- Closes the rear of a drone's battery bay and holds the pack lengthwise. It is opened by hand at every battery change.
- Datum: bay floor, middle of the opening, in the plane of the body's outer face.
- Opening 42 high between two decks; this side of the body is 110 wide. Posts 8 square stand 46 to each side, their faces 2.5 inside the datum plane, each with an M3 thread at height 21 for a thumb screw.
- The pack is 80 wide and 36 high and ends 12.5 inside the plane. Its pull loop, 14 wide and between heights 4 and 32, sticks out 22 beyond that end.
- Two foam pads, 15 wide, sit 16 to each side and reach up to the top deck. They need a backing 4.5 from the pack.
- Pack load at 3 g: 53 N.
- Dry outdoor use; 60 a year.

The pull loop reaches 9.5 mm outside the body, so the hatch needs a bulge there anyway. I make the bulge the grip. It is 21 mm wide, stands out 12.5 mm and is hollow, with 2 mm walls and 1 mm of air beyond the loop. Sintered PA12 gives this shape without a mould.

The wall is 2.5 mm thick and fills the step in front of the posts. Between the posts it thickens to 8 mm, which brings its inner face to the 4.5 mm that the pads need. That block is 83 mm wide in an 84 mm gap, so it also guides the hatch into place. Behind each pad the thick part runs up to full height.

At 53 N the thin strip beside the screws bends at about 3 MPa. There is 0.3 mm of clearance to each deck.

CAD program (build123d, mm):

```python
"""Battery hatch. The rear wall. Its grip is hollow and houses the battery's loop"""

from build123d import *

M3_CLEAR = 3.4
DECK_GAP = 42
SIDE_R, SIDE_W = 150, 110  # distance and length of a long side
PANEL_T = 2.5
POST, POST_SPAN = 8, 92
VENT_W = 13.5
VENT_H = 4.5
VENT_PITCH = 8.5
HATCH_T, HATCH_BLOCK_H = 8, 28  # the end walls where they press on the battery
BATTERY = (80, 275, 36)
STRAP_OUT = 22
STRAP_Z = (4, 32)
PAD_X = 16
PAD_W = 15
CUT = Mode.SUBTRACT
ON = (Align.CENTER, Align.CENTER, Align.MIN)


def block(x0, x1, y0, y1, z0, z1, mode=Mode.ADD):
    with Locations(((x0 + x1) / 2, (y0 + y1) / 2, (z0 + z1) / 2)):
        Box(abs(x1 - x0), abs(y1 - y0), abs(z1 - z0), mode=mode)


def rod(d, start, end, mode=Mode.ADD):
    way = Vector(end) - Vector(start)
    with Locations(Plane(start, z_dir=way)):
        Cylinder(d / 2, way.length, align=ON, mode=mode)


PAD_TOP = DECK_GAP - 0.3


def panel(vent_columns=()):
    """A wall between two arms; its outside lies at x = 0."""
    with BuildPart() as p:
        block(-PANEL_T, 0, -SIDE_W / 2, SIDE_W / 2, 0.3, DECK_GAP - 0.3)
        for t in (-1, 1):
            rod(M3_CLEAR, (-PANEL_T, t * POST_SPAN / 2, DECK_GAP / 2), (0, t * POST_SPAN / 2, DECK_GAP / 2), CUT)
        for y in vent_columns:
            with BuildSketch(Plane.YZ):
                with Locations((y, DECK_GAP / 2 + 1)), GridLocations(0, VENT_PITCH, 1, 4):
                    RectangleRounded(VENT_W, VENT_H, 1)
            extrude(amount=-PANEL_T, mode=CUT)
    return p.part


def end_wall():
    """A panel that reaches in between its posts and backs two of the battery's pads."""
    w = (POST_SPAN - POST) / 2 - 0.5
    with BuildPart() as p:
        add(panel())
        block(-HATCH_T, 0, -w, w, 0.3, HATCH_BLOCK_H)
        for y in (-PAD_X, PAD_X):
            block(-HATCH_T, 0, y - PAD_W / 2, y + PAD_W / 2, 0.3, PAD_TOP)
    return p.part


w, reach = PAD_X - PAD_W / 2, BATTERY[1] / 2 + STRAP_OUT + 1 - SIDE_R
low, high = STRAP_Z[0] - 1, STRAP_Z[1] + 1.5
with BuildPart() as p:
    block(-1, reach + 2, -w - 2, w + 2, low - 2, high + 2)
    fillet(p.faces().sort_by(Axis.X)[-1].edges(), 2)
    add(end_wall())
    block(-HATCH_T, reach, -w, w, low, high, CUT)

result = p.part
```
